- This disc stops a drone's rotor from lifting out of its motor. It turns with the shaft.
- It bears on the lower bearing's inner ring, 8 mm bore and 11.5 mm outside. The shield and outer ring begin just beyond and stand still.
- The shaft is 8 mm across and ends level with the bearing's face, with an M3 thread 9 mm deep.
- Load: 81 N, pulling the shaft up through the bearing, at up to 8,900 rpm.
- A 22 mm bore surrounds it.
- Outdoors; 960 a year.

The disc has to overlap the inner ring and touch nothing else. At 11 mm across it covers 1.5 mm of the ring all round and stays 0.25 mm inside its edge, clear of the fixed shield. The contact area is about 45 mm², so 81 N presses with under 2 MPa.

A countersunk M3 screw centres the disc as it tightens and leaves no head standing out. The cone takes 1.7 mm, so a 3 mm disc keeps 1.3 mm of straight hole below it, and an M3 x 10 screw reaches 7 mm into the shaft. It goes in with thread lock, as this one screw holds the rotor down and vibration could work it loose. I turn it from stainless 303 bar: it is drilled and countersunk in the lathe, parted off, then faced on the side that meets the bearing.

The part in CadQuery (millimetres):

```python
"""Retainer. Carries the rotor's thrust into the lower bearing's inner ring.

Drawn upside down: the countersunk face, on z = 0, points down in the motor, and the face at z = -3 meets the bearing.
"""

import cadquery as cq

M3_CLEAR = 3.4
M3_SINK = 6.72
EDGE = 0.3  # broken edges
RETAINER_D, RETAINER_T = 11, 3

retainer = (
    cq.Workplane("XY")
    .circle(RETAINER_D / 2)
    .extrude(-RETAINER_T)
    .faces(">Z")
    .edges()
    .chamfer(EDGE)
    .faces(">Z")
    .workplane()
    .cskHole(M3_CLEAR, M3_SINK, 90)
)

result = retainer
```
